- Closes the dry motor box of a pool robot, to 2 m depth, and carries the pump. 12,000 a year.
- Datum: centre of the sealing face.
- Box: flange 337 × 115 mm; opening 301.2 × 79.2 mm, with corners of radius 7.6 mm; 3 mm sealing cord on a 310 × 88 mm line; screw bosses at x ±27, ±81, ±135 with y ±52, and x ±163 with y ±22.
- Below: a pump of 1.2 kg on a plate with holes at (±40, ±26), its seat 8.3 mm down. A circuit board with holes at x 55 and 133, y ±28, its seat 8 mm down.
- Through the centre: the pump's 30 mm nose. Its O-ring, 2 mm thick in a groove 27.1 mm across, lies 3.7 mm up.
- Above: a duct with feet at (±40, ±26), 19.7 mm up. Its 70 mm bore begins 35.7 mm up; water enters below it from all sides.
- No gap to the propeller over 8 mm.

The lid has to stay flat on its cord under 0.02 N/mm² of water. Glass-filled polypropylene is stiff and stands chlorine, and one moulding can carry every post. A plate of 4.4 mm over the 88 mm span sees 6 N/mm²; ribs up to 7 mm high on top stiffen it further.

Sixteen screws, 54 mm apart along the sides, press it on the cord. A lip underneath centres it in the box.

The pump's bore is 30.2 mm, which leaves 1.55 mm for the 2 mm O-ring, a squeeze of 22 %. The plate ends only 0.7 mm above the middle of that ring, so a collar 2.5 mm high lengthens the bore.

Posts for pump and duct stand back to back, with blind holes from each side, so no screw makes a leak path. Round the inlet, 32 vanes leave gaps of about 5.5 mm and end 0.5 mm under the duct.

CAD program (build123d, mm):

```python
"""Box lid. z is up; the centre of the sealing face lies at (0, 0, 186.3)."""

import math
from build123d import *

DRAFT = 1
PILOT = {2.9: 2.3, 3.5: 2.7, 4.2: 3.3}  # cored holes for thread-forming screws
CLEAR = {2.9: 3.2, 3.5: 3.9, 4.2: 4.6}
BOSS_D = 8
BOX_X = 155
BOX_Y = 44
BOX_R = 12
BOX_WALL = 4.4
BOX_RIM = 184
BOX_FLANGE = (168.5, 57.5)
GROOVE_H = 2.3
LID_Z = BOX_RIM + GROOVE_H
LID_SCREWS = [(x, y) for x in range(-135, 136, 54) for y in (-BOX_Y - 8, BOX_Y + 8)] + [(x, y) for x in (-BOX_X - 8, BOX_X + 8) for y in (-22, 22)]
SHEET_T = 2
BOARD_X = 94
BOARD_Z = LID_Z - 8
BOARD_SCREWS = [(x, y) for x in (-39, 39) for y in (-28, 28)]
PUMP_PLATE_Z = 176
PUMP_POSTS = [(x, y) for x in (-40, 40) for y in (-26, 26)]
COOLER_D = 30
COOLER_PLAY = 0.2
DUCT_FOOT = 206
DUCT_Z = 222
DUCT_R = 35
VANES = 32
VANE_W = 6


def slope(degrees):
    return math.tan(math.radians(degrees))


def peg(d, a, b, draft=DRAFT):
    """A round pin of diameter d at a, which narrows by its draft on the way to b."""
    a, b = Vector(a), Vector(b)
    way, length = Plane(a, z_dir=b - a), (b - a).length
    return Solid.make_cone(d / 2, d / 2 - length * slope(draft), length, way) if draft else Solid.make_cylinder(d / 2, length, way)


def bore(d, a, b):
    return peg(d, a, b, 0)


def seat(d, mouth, floor, lead=0.4):
    """A bore with a lead-in chamfer at its mouth."""
    way = Vector(floor) - Vector(mouth)
    return turned([(0, 0), (d / 2 + lead, 0), (d / 2, lead), (d / 2, way.length), (0, way.length)]).moved(Plane(mouth, z_dir=way).location)


def outline(x0, x1, y0, y1, z, r=0):
    """A rectangle at height z, with corners of radius r."""
    wire = Wire.make_polygon([(x0, y0, z), (x1, y0, z), (x1, y1, z), (x0, y1, z)])
    return Face(wire).fillet_2d(r, wire.vertices()).outer_wire() if r else wire


def slab(x0, x1, y0, y1, z0, z1, r=0, draft=DRAFT):
    """A block of these sizes at z0, which narrows by its draft on the way to z1."""
    less = abs(z1 - z0) * slope(draft)
    return Solid.make_loft([outline(x0, x1, y0, y1, z0, r), outline(x0 + less, x1 - less, y0 + less, y1 - less, z1, r and max(r - less, 0.3))], ruled=True)


def turned(points):
    """A solid of revolution about z through points (radius, z)."""
    return Solid.revolve(Face(Wire.make_polygon([(r, 0, z) for r, z in points])), 360, Axis.Z)


def around(shape, count, start=0):
    return [shape.rotate(Axis.Z, start + 360 * k / count) for k in range(count)]


def both(*shapes):
    """The shapes, and the same turned to the other side of the robot."""
    return [copy for shape in shapes for copy in around(shape, 2)]


def spokes(count, r0, r1, z0, z1, thick=2, start=0):
    return around(slab(r0, r1, -thick / 2, thick / 2, z0, z1, 0, 0.55), count, start)


def seal_line(grow, z0, z1):
    """The rounded rectangle along the middle of the lid seal, grown by so much."""
    return slab(-BOX_X - grow, BOX_X + grow, -BOX_Y - grow, BOX_Y + grow, z0, z1, BOX_R + grow, 0)


top, (x, y), collar = LID_Z + BOX_WALL, BOX_FLANGE, COOLER_D + 7
board = [(BOARD_X + bx, by) for bx, by in BOARD_SCREWS]
with BuildPart() as lid:
    add([slab(-x, x, -y, y, LID_Z, top, BOX_R + 4), peg(collar, (0, 0, top - 1), (0, 0, top + 2.5))])
    add(seal_line(-BOX_WALL - 0.4, LID_Z, LID_Z - 3).cut(seal_line(-BOX_WALL - 2.6, LID_Z + 1, LID_Z - 4)))  # a lip centres it in the box
    add([post for px, py in PUMP_POSTS for post in (peg(BOSS_D + 1, (px, py, top - 1), (px, py, DUCT_FOOT)), peg(BOSS_D, (px, py, LID_Z + 1), (px, py, PUMP_PLATE_Z + SHEET_T)))])
    add([peg(BOSS_D - 1.2, (px, py, LID_Z + 1), (px, py, BOARD_Z)) for px, py in board])
    add([slab(at - 1.3, at + 1.3, 3 - y, y - 3, top - 1, top + 7) for at in (-108, -60, 60, 108)] + both(slab(collar / 2 + 3, x - 6, -1.3, 1.3, top - 1, top + 6)))
    add(spokes(VANES, DUCT_R, DUCT_R + VANE_W, top - 1, DUCT_Z - 0.5))  # vanes 5.5 apart keep fingers from the duct's inlet
    holes = [hole for px, py in PUMP_POSTS for hole in (seat(PILOT[3.5], (px, py, PUMP_PLATE_Z + SHEET_T), (px, py, top)), seat(PILOT[3.5], (px, py, DUCT_FOOT), (px, py, top + 3)))]
    holes += [seat(COOLER_D + COOLER_PLAY, (0, 0, LID_Z), (0, 0, top + 3), 1), *(seat(PILOT[2.9], (px, py, BOARD_Z), (px, py, LID_Z + 1)) for px, py in board)]
    add(holes + [bore(CLEAR[3.5], (px, py, LID_Z - 1), (px, py, top + 1)) for px, py in LID_SCREWS], mode=Mode.SUBTRACT)

result = lid.part
```
